On a robot's plastic deck a plate must hold a sensor block and seal the place where the camera mast comes through. Positions are from the mast's axis, x to the robot's left, y to its rear. The mast's fixed sleeve is 44 mm across and carries an O-ring in a groove 41.8 mm in diameter, from 2 to 4 mm above the deck.

Threaded M4 posts stand under the deck at x -21 and 22, y ±38. A 1 mm rubber gasket lies on the deck. The block's foot covers x -44 to 25 and y ±27, with M3 threads underneath at x -28, y ±16, and a 15 mm cable spigot at x -32. The deck's flat part reaches 98 mm to each side. Water drips on it, but the head's load passes down the sleeve. 50 a year.

The plate has to press a gasket evenly and hold a round seal, so I mill it from 6061. It is 6.2 mm thick. With the gasket squeezed to 0.8 mm it spans 0.8 to 7 mm above the deck. The 2 mm well for the block's foot ends the bore at 5 mm, so the O-ring, at 2 to 4 mm, still sits inside it. The bore is 44.2 mm: a 1.5 mm cord in a gap of (44.2 - 41.8) / 2 = 1.2 mm is squeezed by a fifth. A chamfer underneath leads it over the ring.

The block's foot stands in a well 2 mm deep, which hides its joint. A well holds water, so a 12 mm wide channel drains it to the deck. Four countersunk M4 holes clamp plate, gasket and deck to the posts. Two M3 holes are countersunk from below, so the block goes on first and shows no screws. The spigot passes a 15.5 mm hole. Two rails, 10 mm wide and 2 mm thick, run on to the left. It is tumbled and anodised black.

CAD program (CadQuery, mm):

```python
"""Deck plate. Z = 0 is its underside, 0.8 mm above the deck; x and y are from the mast's axis."""

import cadquery as cq

CLEAR = {3: 3.4, 4: 4.5, 5: 5.5, 6: 6.6, 8: 9.0}
DECK_SCREWS = ((-21, -38), (-21, 38), (22, -38), (22, 38))
CARTRIDGE_D = 44
DECK_PLATE, DECK_PLATE_T, DECK_RAIL, DECK_WELL = (-68, 38, 45), 6.2, (98, 10, 2), (-54, 30, 30, 2)
DECK_DRAIN_W = 12
FINDER_SPIGOT_D = 15
FINDER_CABLE_X = -32


def block(x0, x1, y0, y1, z0, z1):
    return cq.Workplane("XY", origin=(x0, y0, z0)).box(x1 - x0, y1 - y0, z1 - z0, centered=False)


FOOT_SCREWS = ((-28, -16), (-28, 16))

(front, rear, half), (end, width, thick) = DECK_PLATE, DECK_RAIL
well_front, well_end, well_half, well = DECK_WELL

top = cq.Workplane("XY", origin=(0, 0, DECK_PLATE_T))
underside = cq.Workplane(cq.Plane(origin=(0, 0, 0), xDir=(1, 0, 0), normal=(0, 0, -1)))

plate = (
    cq.Workplane("XY")
    .polyline([
        (front, -half), (end, -half), (end, width - half), (rear, width - half),
        (rear, half - width), (end, half - width), (end, half), (front, half),
    ])
    .close()
    .extrude(DECK_PLATE_T)
)
plate = plate.edges("|Z").edges(">>X[1]").fillet(6)
plate = plate.edges("|Z").edges("<X").fillet(24)
plate = plate.cut(block(rear, end, -half, half, thick, DECK_PLATE_T))

plate = plate.cut(
    block(well_front, well_end, -well_half, well_half, DECK_PLATE_T - well, DECK_PLATE_T).edges("|Z").fillet(10)
)
plate = plate.cut(
    block(well_end, rear, -DECK_DRAIN_W / 2, DECK_DRAIN_W / 2, DECK_PLATE_T - well, DECK_PLATE_T)
)  # the well drains on to the deck

plate = (
    plate.copyWorkplane(underside)
    .pushPoints([(0, 0)])
    .cskHole(CARTRIDGE_D + 0.2, CARTRIDGE_D + 1.4, 90)
)
plate = plate.copyWorkplane(top).pushPoints([(FINDER_CABLE_X, 0)]).hole(FINDER_SPIGOT_D + 0.5)
plate = plate.copyWorkplane(top).pushPoints(DECK_SCREWS).cskHole(CLEAR[4], 9, 90)
plate = plate.copyWorkplane(underside).pushPoints(FOOT_SCREWS).cskHole(CLEAR[3], 6.8, 90)

result = plate
```
